In an exoskeleton's elbow and arm-rotation drives this shaft carries the motor's rotor and turns the reducer's wave generator at up to 3,000 rpm; its torque peaks at 0.41 N m. Measured from the lower face of two stacked 6 x 12 x 4 mm ball bearings, whose inner rings are 8 mm across, the wave generator has a 6 mm bore from -12 to -2 mm and is held by two M3 set screws, and the rotor's hub, of aluminium, 26 mm across and with a 5.97 mm bore, begins at +8. A fixed-length 2.5 mm sensor rod must pass through the whole drive on the axis without touching, and its magnet begins at +23 mm. The yearly need is 24.

Everything on this shaft has a 6 mm bore, so it is a plain 6 mm shaft with one collar. The collar is 8 mm across and 2 mm wide. It fills the gap between wave generator and bearing, sets the place of both, and touches only the bearing's inner ring.

A 3.2 mm bore gives the sensor rod 0.35 mm all round and leaves a 1.4 mm wall. The peak torque over 39 mm³ makes 410 / 39 = 11 MPa, so torque does not decide the material. I choose stainless 303 because it turns cleanly, resists the set screws' points better than aluminium, and needs no plating on the bearing and press seats.

The shaft is 32 mm long. Its upper end gives the rotor's hub 12.5 mm of press fit and stops 2.5 mm short of the magnet. Above the bearings this end is 5.98 mm thick. At a full 6 mm, 0.03 mm of interference would press on it with about 178 MPa, which makes 2 × 178 × 6² / (6² - 3.2²) = 500 MPa at the shaft's bore, about twice the yield strength of annealed 303. The 0.01 mm that is left makes about 170 MPa and, at a friction of 0.1, still holds 4 N m. It is turned in a collet from both ends and drilled through.

The model, in build123d:

```python
"""Rotor shaft. The lower face of the bearings, from which the brief measures, lies at z = 50.5 (BALL_Z)."""

import math
from collections import namedtuple
from build123d import *

Gear = namedtuple("Gear", "d width pcd screws length teeth boss bolts proud hub shaft")
SIZE_14 = Gear(50, 6, 44, 6, 28.5, 35.56, 23, 17, 4, 14.6, 6)
MOTOR_FLOOR = 48.5
SHAFT_D, SHAFT_BORE, SHAFT_TOP = 6, 3.2, 71  # hollow rotor shaft
BALL_Z, BALL_TOP = 50.5, 58.5  # lower and upper face of the two bearings
PRESS_D = 5.98  # the end above them, 0.01 over the bore of the rotor's hub
HERE = Location()


def chamfered(profile):
    """A turned profile of (r, z) points; a third number breaks that corner."""
    out = []
    for before, p, after in zip([profile[-1], *profile], profile, [*profile[1:], profile[0]]):
        steps = [(q, p[2] / math.dist(p[:2], q[:2])) for q in (before, after)] if len(p) > 2 else [(p, 0)]
        out += [(p[0] + (q[0] - p[0]) * t, p[1] + (q[1] - p[1]) * t) for q, t in steps]
    return out


def outline(points):
    """A polygon; a third number rounds that corner."""
    with BuildSketch() as shape:
        Polygon(*[p[:2] for p in points], align=None)
        for p in points:
            if len(p) > 2 and p[2]:
                fillet(shape.vertices().sort_by_distance((*p[:2], 0))[0], p[2])
    return shape.sketch


def turned(profile, at=HERE, mode=Mode.ADD):
    revolve(at * Plane.XZ.location * outline(chamfered(profile)), Axis(at.position, Plane(at).z_dir), mode=mode)


def shaft_profile(gear):
    """The wave generator stops on one face of the collar, the lower bearing's inner ring on the other. Only a thicker shaft's collar is stepped down to that ring."""
    lo, r, race = MOTOR_FLOOR + 0.5 - gear.width - gear.proud, gear.shaft / 2, SHAFT_D / 2 + 1
    collar = [(r + 1, MOTOR_FLOOR), (r + 1, MOTOR_FLOOR + 0.4), (race, MOTOR_FLOOR + 0.4)] if r + 1 > race else [(race, MOTOR_FLOOR)]
    return [(SHAFT_BORE / 2, lo), (r, lo, 0.3), (r, MOTOR_FLOOR), *collar, (race, BALL_Z), (SHAFT_D / 2, BALL_Z), (SHAFT_D / 2, BALL_TOP), (PRESS_D / 2, BALL_TOP), (PRESS_D / 2, SHAFT_TOP, 0.3), (SHAFT_BORE / 2, SHAFT_TOP)]


gear = SIZE_14

with BuildPart() as shaft:
    turned(shaft_profile(gear))

result = shaft.part
```
